- Job: support the rear edge of a sloping solar panel on a level cross member, and fix where the panel lies lengthwise. The panel's front end must stay free to slide.
- Datum: x from the robot's centreline, z from the cross member's flat top.
- Cross member: aluminium tube, 50.8 mm wide, from x = 89 to 1,062 mm.
- It runs from the spine, an aluminium tube 177.8 mm wide on the centreline with its top at z = 25.4, to a side rail with its top at z = 0.
- Panel underside: falls in a straight line from z = 25.4 at x = 88.9 to z = 0 at x = 1,072.
- The panel's frame has two slots in its underside, at x = 276 and 876. Each is 20 mm long across the robot, 5.6 mm wide and 8 mm deep. Their line lies 5.8 mm behind the cross member's front edge.
- Load: half of an 8 kg panel, three times over for jolts: 118 N.
- Outdoors, in rain.
- 40 a year, two per robot.

The gap under the panel is a long, thin wedge, so one plate on edge fills it: 6061-T6, laser cut, then welded to the aluminium cross member. Nothing needs bending.

The plate is 4.76 mm thick because it also has to enter the panel's 5.6 mm slots. Two lugs rise from its sloping edge at the slots' positions. The 0.84 mm of play in thickness fixes the panel lengthwise. Each lug is 12 mm long in a 20 mm slot, so the spacing of the slots isn't critical. It stands 6 mm high in 8 mm of depth, so the panel rests on the long edge and not on the lugs. Rounded corners of 2 mm help it in.

The wedge runs from the spine's side at x = 88.9 to x = 975, where it is still 2.5 mm high. Going on to x = 1,072 would leave a feather edge. The load of 118 N is trivial for an edge 886 mm long.

CAD program (FreeCAD, mm):

```python
"""Rear bearer. Only this end locates the panel, so that its length is free.

The plate is drawn lying flat: x is the brief's x, y is the brief's height z, and z = 0 is the middle of its thickness, which stands on the line of the slots."""

import math
import FreeCAD as App
import Part
from FreeCAD import Vector

RAIL = (25.4, 38.1, 2.4)  # a narrower tube of the same frame: only its height is used, which the cross member shares
SPINE = (177.8, 63.5, 2.4)
RAIL_BOTTOM = -RAIL[1]
SPINE_TOP = RAIL_BOTTOM + SPINE[1]
PLATE = 4.76
BEARER_END = 975
PANEL = (992, 1452, 25)
PANEL_OUTER_X = 1072
PANEL_TILT = math.degrees(math.atan2(SPINE_TOP, PANEL_OUTER_X - SPINE[0] / 2))  # from the side rail up to the spine
PANEL_SLOT_X = 300


def cos(degrees):
    return math.cos(math.radians(degrees))


def tan(degrees):
    return math.tan(math.radians(degrees))


slots = (1, -1)


def top(x, lift=0):
    return Vector(x, (PANEL_OUTER_X - x) * tan(PANEL_TILT) + lift, 0)


middles = [PANEL_OUTER_X - (PANEL[0] / 2 - k * PANEL_SLOT_X) * cos(PANEL_TILT) for k in slots]
lugs = [corner for x in middles for corner in (top(x + 6), top(x + 6, 6), top(x - 6, 6), top(x - 6))]
corners = [Vector(SPINE[0] / 2, 0, 0), Vector(BEARER_END, 0, 0), top(BEARER_END), *lugs, top(SPINE[0] / 2)]

outline = Part.makePolygon(corners + corners[:1])
outline.translate(Vector(0, 0, -PLATE / 2))
wedge = Part.Face(outline).extrude(Vector(0, 0, PLATE))

# the upright edges at the lugs' upper corners, whose middles lie at z = 0
lug_tips = [top(x + side, 6) for x in middles for side in (6, -6)]
tip_edges = [e for e in wedge.Edges if any(e.CenterOfMass.distanceToPoint(tip) < 0.01 for tip in lug_tips)]
wedge = wedge.makeFillet(2, tip_edges)

result = wedge
Part.show(result)
```
